- Holds the stator of a servomotor and carries its heat to still air at up to 40 °C; IP65; 300 a year.
- Datum: front face, z to the rear. It fills z 0–89 between two end pieces, each 73 mm square with 7 mm corners.
- End registers, 3 mm long: 64.93 mm in front, 62.93 mm behind.
- Stator: steel, 65.075–65.16 mm across, z 9–49, inserted from the front and held for life. Torque 3.2 N m peak.
- Four M4 tie screws run through at ±30.7 mm across and ±20.7 mm up.
- On top, a connector plate: four M3, ±22 mm across, at z 8 and 78.
- Under it, a 10 mm lead hole (11 mm across, z 70) and a bare-metal M4 earth point (−8 mm, z 68).

The section is constant apart from the bore and a few top holes, so I extrude it in 6063-T6 and saw it. Square outside, tie-screw holes and four 7 mm corner voids come from the die.

The stator is shrunk in, which holds it and gives heat a path with no gap. At 180 °C the 65 mm bore opens by 65 × 23 × 10⁻⁶ × 160 = 0.24 mm, more than the largest stator's interference. The bore is held to JS7. It narrows to 63 mm at z 49, a shoulder that stops the stack, and each end piece centres in the bore at its own end.

The wall is 4 mm at the flats; between tie-screw holes and bore it is 2.25 mm. The earth point gets a milled pad 9 mm across and 0.3 mm deep, masked when the housing is painted.

The model, in CadQuery:

```python
"""Motor housing."""

import math
import cadquery as cq

LEAD_IN = 0.5
TAP_DRILL = {3: 2.5, 4: 3.3, 5: 4.2, 6: 5, 8: 6.8, 10: 9}
CLEARANCE = {3: 3.4, 4: 4.5, 5: 5.5, 6: 6.6, 8: 9}
DRILL_POINT, TAP_RUN_OUT = 140, 2
MOTOR_SIDE, MOTOR_CORNER = 73, 7
HOUSING_X = 175
SHIELD_X = 264
CORNER_VOID_D = 7
CORNER_VOID_SPAN = 57.5
STATOR_D = 65
STATOR_X = 184
LAMINATION_T = 0.5
LAMINATIONS = 80
HOUSING_BORE = 63
STACK = LAMINATIONS * LAMINATION_T
TIE_CIRCLE = 74
TIE_ANGLE = 34
PLATE_X = 218
PLATE_SCREW_SPAN = (70, 44)
PLATE_THREAD = 6.5
WIRE_HOLE_D, WIRE_HOLE_X, WIRE_HOLE_OFFSET = 10, 245, 11
EARTH_X = 243
EARTH_OFFSET = -8
EARTH_PAD_D = 9
EARTH_PAD_DEPTH = 0.3


def polar(radius, angle):
    return radius * math.cos(math.radians(angle)), radius * math.sin(math.radians(angle))


def four_corners(x_span, y_span, x=0, y=0):
    return [(x + i * x_span / 2, y + j * y_span / 2) for i, j in ((1, 1), (-1, 1), (-1, -1), (1, -1))]


TIE_HOLES = four_corners(*polar(TIE_CIRCLE, TIE_ANGLE))
CORNER_VOIDS = four_corners(CORNER_VOID_SPAN, CORNER_VOID_SPAN)


def turned(corners):
    """A solid turned about the z axis, from corners (diameter, z)."""
    points = [(d / 2, z) for d, z in corners]
    return cq.Workplane("XZ").polyline(points).close().revolve(360, (0, 0, 0), (0, 1, 0))


def cut_square(side, corner):
    """The corners of a square whose corners are cut at 45 degrees."""
    a, b = side / 2, side / 2 - corner
    return [(a, -b), (a, b), (b, a), (-b, a), (-a, b), (-a, -b), (-b, -a), (b, -a)]


def tapped_hole(size, thread):
    """The room of a blind tapped hole, down from z = 0: thread, run-out and drill point."""
    drilled, core = thread + TAP_RUN_OUT, TAP_DRILL[size]
    point = core / 2 / math.tan(math.radians(DRILL_POINT / 2))
    return turned([(0, 0), (size, 0), (size, -thread), (core, -thread), (core, -drilled), (0, -drilled - point)])


HOUSING_LENGTH = SHIELD_X - HOUSING_X
# Places on the upper face (+y), as (z, across)
HOUSING_PLATE_HOLES = four_corners(*PLATE_SCREW_SPAN, x=PLATE_X - HOUSING_X)
WIRE_HOLE, EARTH_HOLE = (WIRE_HOLE_X - HOUSING_X, WIRE_HOLE_OFFSET), (EARTH_X - HOUSING_X, EARTH_OFFSET)


def motor_housing_bore():
    shoulder = STATOR_X + STACK - HOUSING_X
    return [(STATOR_D + 2 * LEAD_IN, 0), (STATOR_D, LEAD_IN), (STATOR_D, shoulder), (HOUSING_BORE, shoulder),
            (HOUSING_BORE, HOUSING_LENGTH - LEAD_IN), (HOUSING_BORE + 2 * LEAD_IN, HOUSING_LENGTH)]


screw_hole = tapped_hole(3, PLATE_THREAD).val()
upper_face = cq.Workplane("ZX", origin=(0, MOTOR_SIDE / 2, 0))

housing = (
    cq.Workplane("XY")
    .polyline(cut_square(MOTOR_SIDE, MOTOR_CORNER)).close()
    .pushPoints(TIE_HOLES).circle(CLEARANCE[4] / 2)
    .pushPoints(CORNER_VOIDS).circle(CORNER_VOID_D / 2)
    .extrude(HOUSING_LENGTH)
    .cut(turned([(0, 0)] + motor_housing_bore() + [(0, HOUSING_LENGTH)]))
)

housing = (
    housing.copyWorkplane(upper_face)
    .pushPoints(HOUSING_PLATE_HOLES).cutEach(lambda loc: screw_hole.moved(loc), True)
    .pushPoints([WIRE_HOLE]).hole(WIRE_HOLE_D, MOTOR_SIDE / 4)
    .pushPoints([EARTH_HOLE]).cboreHole(4, EARTH_PAD_D, EARTH_PAD_DEPTH, MOTOR_SIDE / 4)
)

result = housing
```
